The driven wheels of a 2.7 kg floor robot need grip on tiles, wood, thin rugs and the edges of door sills, wet or dry.

- Hub: ABS, 57 mm across and 14 mm wide, tapering 1° to both sides from a line 2.5 mm from its inboard edge.
- The axle turns at 80 rpm, and the robot should then travel at 0.27 m/s.
- Wheel well: 68.6 mm across over the wheel, with 2 mm free beside each face of the hub.
- Load: up to 13 N. Torque: 0.7 N m at most.
- Sills: 15 mm high, often with a square edge.
- It must not creep round or come off the hub, and must not mark floors.
- 200,000 a year; the line has no time for stretching or gluing.

Speed sets the diameter: 0.27 m/s at 80 rpm asks for about 64.5 mm, and 65 mm gives 0.272 m/s. It leaves 1.8 mm to the well all round.

The tyre is TPU moulded directly over the hub, which removes an assembly step and keeps it from creeping. At 0.7 N m the joint carries 0.7 / 0.0285 = 25 N over some 2,500 mm², about 0.01 MPa. The bore follows the hub's taper both ways, but the hub's ridge stands only 0.04 mm above its inboard edge and 0.2 mm above its outboard edge, too little to lock a soft tyre. So the bond must hold it sideways too, and the TPU must be a grade that bonds to ABS. A side push of 13 N, as large as the load, adds only 13 / 2,500 = 0.005 MPa.

Smooth rubber would slide on a sill's edge, so the tread has blocks 1.7 mm high on a base 2.3 mm thick. There are two rows of 24, staggered by half a pitch, so that when an edge lies in a gap of one row it meets a block of the other. The mould parts between the rows, and each row drafts away from that line without a slide. Whether the blocks are enough for a 15 mm sill must be tried.

The model, in CadQuery:

```python
"""Tyre, built about z, which points outboard; z = 0 lies 2 mm beyond the hub's outboard edge."""

import math
import cadquery as cq

WALL = 2
DRAFT = 1
WHEEL_Y = 110.5
WHEEL_D = 65
WHEEL_W = 14
HUB_D = 57
TREADS = 24
CASE_Y = 119.5
HUB_WEB = -11.5


def polar(r, degrees, x=0, y=0):
    return x + r * math.cos(math.radians(degrees)), y + r * math.sin(math.radians(degrees))


middle = WHEEL_Y - CASE_Y
half_block = 0.32 * 360 / TREADS
block = (
    cq.Workplane("XY", origin=(0, 0, middle))
    .moveTo(*polar((HUB_D + 1) / 2, -half_block))
    .lineTo(*polar(WHEEL_D / 2, -half_block))
    .threePointArc((WHEEL_D / 2, 0), polar(WHEEL_D / 2, half_block))
    .lineTo(*polar((HUB_D + 1) / 2, half_block))
    .close()
    .extrude(WHEEL_W / 2, taper=DRAFT)
)
row = cq.Workplane("XY", origin=(0, 0, middle)).circle((WHEEL_D - 3.4) / 2).extrude(WHEEL_W / 2, taper=DRAFT)
for k in range(TREADS):
    row = row.union(block.rotate((0, 0, 0), (0, 0, 1), 360 * k / TREADS))

# two rows of staggered blocks
tyre = row.rotate((0, 0, 0), (0, 0, 1), 180 / TREADS).union(row.mirror("XY", (0, 0, middle)))

# the bore narrows both ways from the hub's web
web = HUB_WEB - WALL
for plane, depth in (("XY", middle + WHEEL_W / 2 - web), ("YX", web - middle + WHEEL_W / 2)):
    tyre = tyre.cut(cq.Workplane(plane, origin=(0, 0, web)).circle(HUB_D / 2).extrude(depth, taper=DRAFT))

result = tyre
```
